Lower half of a toy quadcopter's missile launcher, into which the mechanism is laid before closing. Heights are from the ground, x forward from mid-craft.

- Upper half: meets at z 15.5, roof from z 18.5 to 19.5; screws at (−14, −4), (6, −4).
- Landing skids: bear underneath at z 14.6; screws pass upward at x 0.3 and 8.3, y ±16.6, into 3 mm bosses of the craft's belly, which reach down through the upper half and end on this one at z 15.5.
- Centred on z 15.5: 3.2 mm missiles at y ±11, leaving forward at x 30; their 4.3 mm plungers and 4 mm launch springs, x −18 to 3; a 6 × 15 mm motor at y 4.5, front at x 12.4, glued in; a toothed sector, radius 8.3, x 13.7 to 16.1, pivot y −4.95, whose lower flank stops 63.3° below horizontal under 4.7 mN m.
- Two latches, 5.6 mm high, pivot at (23.2, ±14.4) on 1.6 mm pins; at rest their inner faces stop at y ±12.8. Springs 2 mm across, at x 19 and z 15.5, press them inward from seats at y ±17.6.
- Sliding link: x 16.8 to 19, underside z 10.9.
- Keep 5 mm off the ground.
- 100,000 a year.

This half serves as the assembly tray, so every piece must drop in from above and stay put. An ABS moulding parted at z 15.5 does that: missiles, plungers, motor and sector each lie in a half-round trough, and ABS takes the motor's glue.

Most of the cover is a 0.9 mm plate, clamped between the skids and the belly, with the troughs bulging below it. The front needs more depth. There a tub reaches down to z 9.9 for link and latches, with a small pit to z 7.1 where the sector dips. That leaves 7 mm to the ground. One end of the pit leans with the sector's flank and stops it face to face.

Behind the link, at x 12.5 to 16.6, a tub left solid under each missile trough would have 3.3 mm of ABS against walls of 0.9 mm, which would sink and slow every shot. Both places are therefore cored from below, at x 13.4 to 15.7 and y ±8.7 to ±13.3. The core's top follows the trough and leaves 0.9 mm under it; a flat top at z 12.3 would leave 1.6 mm at its corners.

The latch pins are moulded on and rise to z 19.3, into the upper half's roof, so they are held at both ends. A wall at x 19.2 guides the link's front side, and its ends, at y ±12.8, are the latches' rest stops. Short muzzle tubes with a 3.5 mm bore steer the missiles out.

The part in CadQuery (millimetres):

```python
"""Launcher cover."""

import math
import cadquery as cq

BELLY = 19.5  # underside of the lower shell
SEAM = 27  # frame on lower shell
ABS_WALL = 0.9
DRAFT = 1
PLAY = 0.1  # a side, between mouldings
CLEAR = 1.7
BOSS_D = 3
SKID_X = 4.3
SKID_SCREWS = [(SKID_X + u, side * 16.6) for side in (1, -1) for u in (-4, 4)]
BORE_Z, BORE_Y = 15.5, 11  # missiles, motor and sector lie in the plane where base and cover meet
LAUNCHER_LINE = [(27.5, 17), (23.5, 20.5), (-5, 20.5), (-18, 17.4), (-21.8, 11)]
GEARBOX = [[(27.2, 16.6), (25, 18.5), (12.4, 18.5)], [(26.6, 14.4), (24.8, 16), (12.5, 16)]]  # its rim and its floor
GEARBOX_LOW, SECTOR_LOW = 9.9, 7.1
LAUNCHER_SCREWS = [(-14, -4), (6, -4)]
TUBE_D, TUBE_REAR, TUBE_STOP, STOP_T, TUBE_END, MUZZLE_D, MUZZLE = 4.6, -18, 3, 1.1, 15.6, 3.5, (25.4, 30)
BREECH_T = 1.2
MISSILE_D = 3.2
TRIP_D = 6
TRIP_L = 15
TRIP_NOSE = 2.2
TRIP_Y, GEAR_WALL, GEAR_X = 4.5, 12.4, (13.7, 16.2)
MODULE = 0.3
PINION_TEETH = 9
SECTOR_TEETH = 54
SECTOR_CUT = 10
JOURNAL_PLAY, TRIP_PLAY = 0.05, 0.02  # a side; the mesh bears their sum either way
SECTOR_Y = TRIP_Y - MODULE * (PINION_TEETH + SECTOR_TEETH) / 2
SECTOR_SWING = 30
JOURNAL_D = 1.6
SECTOR_FLANK = 180 * SECTOR_CUT / SECTOR_TEETH
STOP_ANGLE = SECTOR_FLANK + SECTOR_SWING  # of the two faces that stop the sector's flanks, from Y
LINK_Z = (10.9, 13.9)
GUIDE_X = 19.2  # wall in front of the link, with the sector's front bearing
LATCH_PIVOT = (23.2, 14.4)
LATCH_PIN = 1.6
LATCH_H = 5.6
LATCH_FACE = BORE_Y + MISSILE_D / 2 + 0.2
LATCH_SPRING_X, LATCH_SPRING_SEAT = 19, 17.6
LATCH_SPRING_D = 2


def slope(angle):
    return math.tan(math.radians(angle))


def both_sides(half):
    """A whole outline from its left half, which runs from the front to the rear."""
    return [*half, *((x, -y) for x, y in reversed(half))]


def rectangle(x0, x1, y0, y1):
    return [(x0, y0), (x1, y0), (x1, y1), (x0, y1)]


def inset(outline, by):
    """The outline with its edges moved inward."""
    sides = list(zip(outline, [*outline[1:], outline[0]]))
    turn = math.copysign(1, sum(a[0] * b[1] - b[0] * a[1] for a, b in sides))
    lines = []
    for a, b in sides:
        nx, ny = turn * (a[1] - b[1]) / math.dist(a, b), turn * (b[0] - a[0]) / math.dist(a, b)
        lines.append((nx, ny, nx * a[0] + ny * a[1] + by))
    return [((c * e - f * b) / (a * e - d * b), (a * f - d * c) / (a * e - d * b)) for (a, b, c), (d, e, f) in zip([lines[-1], *lines], lines)]


def between(first, z0, second, z1):
    """A straight-sided solid from one outline to another."""
    wires = [cq.Wire.makePolygon([cq.Vector(x, y, level) for x, y in outline], close=True) for outline, level in ((first, z0), (second, z1))]
    return cq.Workplane(obj=cq.Solid.makeLoft(wires, True))


def prism(outline, z0, z1, draft=0):
    """The outline at z0, drawn in by the draft toward z1."""
    if draft:
        return between(outline, z0, inset(outline, abs(z1 - z0) * slope(draft)), z1)
    return cq.Workplane("XY").workplane(offset=z0).polyline(outline).close().extrude(z1 - z0)


def post(at, d, z0, z1, draft=DRAFT):
    """A round boss or core pin, d across at z0 and thinner by the draft toward z1."""
    height = abs(z1 - z0)
    return cq.Workplane(obj=cq.Solid.makeCone(d / 2, d / 2 - height * slope(draft), height, cq.Vector(*at, z0), cq.Vector(0, 0, z1 - z0)))


def rod(y, z, d, x0, x1):
    """A cylinder along X."""
    return cq.Workplane("YZ").workplane(offset=x0).center(y, z).circle(d / 2).extrude(x1 - x0)


def pair(shape):
    return shape.mirror("XZ", union=True)


SKID_TOP = BORE_Z - ABS_WALL
TUBE_OUT = TUBE_D / 2 + ABS_WALL
GEARBOX_FLOOR = GEARBOX_LOW + ABS_WALL
TRIP_REAR = GEAR_WALL - TRIP_L


def launcher_bores():
    """Half of each lies in the base and half in the cover."""
    spring = (cq.Workplane("XZ").workplane(offset=-LATCH_SPRING_SEAT).center(LATCH_SPRING_X, BORE_Z)
              .circle((LATCH_SPRING_D + 0.3) / 2).extrude(LATCH_SPRING_SEAT - LATCH_FACE))
    tubes = [rod(BORE_Y, BORE_Z, TUBE_D, TUBE_REAR, TUBE_STOP), rod(BORE_Y, BORE_Z, TUBE_D, TUBE_STOP + STOP_T, TUBE_END), rod(BORE_Y, BORE_Z, MUZZLE_D, TUBE_STOP, MUZZLE[1] + 1),
             spring]
    return [*(pair(tube) for tube in tubes),
            rod(TRIP_Y, BORE_Z, TRIP_D + 2 * TRIP_PLAY, TRIP_REAR - PLAY, GEAR_WALL), rod(TRIP_Y, BORE_Z, TRIP_NOSE + 0.3, GEAR_WALL, GEAR_X[0]),
            rod(SECTOR_Y, BORE_Z, JOURNAL_D + 2 * JOURNAL_PLAY, GEAR_WALL - 1.1, GUIDE_X + 2)]


def launcher_walls(z0, z1):
    """What both halves have: the tubes' end walls, the muzzles' roots, the latch springs' seats and the sector's front bearing."""
    blocks = [rectangle(TUBE_END, TUBE_END + 1, BORE_Y - TUBE_OUT, BORE_Y + TUBE_OUT),
              rectangle(MUZZLE[0], GEARBOX[0][0][0] - 0.3, BORE_Y - 2.9, BORE_Y + 2.9),
              rectangle(LATCH_SPRING_X - 2, LATCH_SPRING_X + 2, LATCH_SPRING_SEAT - 0.9, LATCH_SPRING_SEAT + 1)]
    return [*(pair(prism(block, z0, z1, 0.6)) for block in blocks), prism(rectangle(GUIDE_X, GUIDE_X + 1, SECTOR_Y - 2.2, SECTOR_Y + 2.2), z0, z1, 0.6)]


def muzzles(low, high):
    tube = rod(BORE_Y, BORE_Z, MUZZLE_D + 2, GEARBOX[0][0][0] - 0.4, MUZZLE[1])
    return pair(tube.intersect(prism(rectangle(0, 40, -20, 20), low, high)))


def stop_y(z):
    """Where a flank of the sector lies at the end of its swing."""
    return SECTOR_Y + abs(z - BORE_Z) / slope(STOP_ANGLE)


LAUNCHER_PAD = BORE_Z - 2.1


def gearbox(wall=0):
    """The cover's tub for gears, link and latches, with a pit whose leaning end stops the sector; with a wall, the room in it."""
    rim, floor = (inset(both_sides(half), wall * 1.08) for half in GEARBOX)
    top, low, behind = GEARBOX_LOW + 1, SECTOR_LOW + wall, (ABS_WALL - wall) / math.sin(math.radians(STOP_ANGLE))
    side = lambda z: wall + (top - z) * slope(DRAFT)
    pit = lambda z: rectangle(GEAR_WALL + 0.15 + side(z), GEAR_X[1] + 1.25 - side(z), stop_y(z) - behind, SECTOR_Y + 8.2 - side(z))
    return between(floor, GEARBOX_LOW + wall, rim, BORE_Z).union(between(pit(top), top, pit(low), low))


def make_launcher_cover():
    cover = (
        prism(inset(both_sides(LAUNCHER_LINE), 0.1), SKID_TOP, BORE_Z)
        .union(pair(rod(BORE_Y, BORE_Z, 2 * TUBE_OUT, TUBE_REAR - BREECH_T, GEAR_WALL + 0.5)))
        .union(rod(TRIP_Y, BORE_Z, TRIP_D + 2 * ABS_WALL, TRIP_REAR - 1, GEAR_WALL + 0.5))
        .union(prism(rectangle(GEAR_WALL - 2, GEAR_WALL + 0.5, -BORE_Y + 2, SECTOR_Y + 1.9), BORE_Z - 1.8, SKID_TOP))
    )
    for at in LAUNCHER_SCREWS:
        cover = cover.union(post(at, BOSS_D + 0.6, SKID_TOP, LAUNCHER_PAD))
    cover = (
        cover.cut(prism(rectangle(-30, 40, -30, 30), BORE_Z, SEAM))
        .union(gearbox())
        .cut(gearbox(ABS_WALL))
    )

    inside = [*launcher_walls(GEARBOX_FLOOR - 0.3, BORE_Z), pair(post(LATCH_PIVOT, LATCH_PIN + 1.2, GEARBOX_FLOOR - 0.3, BORE_Z - LATCH_H / 2 - PLAY)),
              pair(prism(rectangle(GEAR_WALL + 0.4, TUBE_END + 0.4, BORE_Y - TUBE_OUT, BORE_Y + TUBE_OUT), GEARBOX_FLOOR - 0.3, BORE_Z, 0.6)),
              prism(rectangle(GUIDE_X, GUIDE_X + ABS_WALL, 0.01 - LATCH_FACE, LATCH_FACE - 0.01), GEARBOX_FLOOR - 0.3, LINK_Z[1] + 0.1)]  # guides the link, and the latches rest on its ends
    room = gearbox(ABS_WALL / 3)
    for wall in inside:
        cover = cover.union(wall.intersect(room))

    core = rectangle(GEARBOX[1][-1][0] + ABS_WALL, TUBE_END + 1 - ABS_WALL, BORE_Y - TUBE_D / 2, BORE_Y + TUBE_D / 2)
    trough = rod(BORE_Y, BORE_Z, 2 * TUBE_OUT, GEAR_WALL, TUBE_END + 1)
    cover = (
        cover.cut(pair(prism(core, GEARBOX_LOW - 0.1, BORE_Z, DRAFT).cut(trough)))  # from below, so that the tub is no thicker under the missiles' troughs
        .union(pair(post(LATCH_PIVOT, LATCH_PIN, BORE_Z - LATCH_H / 2 - 0.5, BELLY - 0.2, 0.5)))
        .union(muzzles(GEARBOX_LOW, BORE_Z))
    )
    for bore in launcher_bores():
        cover = cover.cut(bore)
    screws = (cq.Workplane("XY").workplane(offset=SECTOR_LOW).pushPoints([*LAUNCHER_SCREWS, *SKID_SCREWS])
              .circle(CLEAR / 2).extrude(BORE_Z - SECTOR_LOW))
    return cover.cut(screws)


result = make_launcher_cover()
```
